I need a short connector between a moulded polycarbonate air chamber and a soft silicone hose, 6 mm bore and 9 mm outside. 4,000 a year.

The chamber offers a plain round hole: 7.75 mm at its face, narrowing 0.55° a side, 7.3 deep, then a 5.7 mm passage. The boss around the hole is 11.6 mm across.

The hose serves up to 18 suction cups. Uncovered, each leaks through a 1 mm hole, so the connector must not be narrower than those holes together. Vacuum reaches 20 kPa. Staff pull the hose off to clean it; the connector itself stays in the chamber for good. Wet, 5 to 50 °C.

Eighteen 1 mm holes add up to 14 mm². A 4.8 mm bore gives 18 mm² and still leaves a 1 mm wall under a tail that fits the hose. In metal that wall stands repeated pulling, so I turn the stub from C360 brass and nickel-plate it. At 4,000 a year bar work needs no mould.

The root is 7.5 mm across and 7 mm long. In the tapered hole this leaves 0.06 to 0.13 mm a side, a suitable gap for epoxy, which both holds and seals. A small chamfer starts it.

A collar, 9 mm across and 1 mm thick, stops the stub at the boss's face and matches the outside of the hose, which butts against it.

The tail is 12 mm long and 6.8 mm across, with two barbs of 7.3 mm. They stretch the hose by 22%: enough to seal without a clip, while it can still be pulled off by hand.

CAD program (OpenSCAD, mm):

```openscad
// Hose stub.

$fn = 96;

hose_d = 9;
// tail for hose of 6 mm bore
tail_d = 6.8;
tail_barb_d = 7.3;
tail_bore = 4.8;
tail_l = 12;
stub_root_d = 7.5;
stub_root_l = 7;
stub_collar_h = 1;

// Radius and position along a hose tail with two barbs, from its shoulder to its tip.
function barbs(start, length = tail_l, root = tail_d, crest = tail_barb_d) =
    let (step = length / 3) [
        [root / 2, start],
        [root / 2, start + step - 0.4],
        [crest / 2, start + step],
        [root / 2, start + 2 * step - 0.4],
        [crest / 2, start + 2 * step],
        [root / 2 - 0.1, start + length]
    ];

stub_outside = concat(
    [
        [stub_root_d / 2 - 0.3, -stub_root_l],
        [stub_root_d / 2, 0.3 - stub_root_l],
        [stub_root_d / 2, 0],
        [hose_d / 2, 0],
        [hose_d / 2, stub_collar_h]
    ],
    barbs(stub_collar_h)
);

module stub() {
    rotate_extrude()
        polygon(concat(
            [[tail_bore / 2, -stub_root_l]],
            stub_outside,
            [[tail_bore / 2, stub_collar_h + tail_l]]
        ));
}

stub();
```
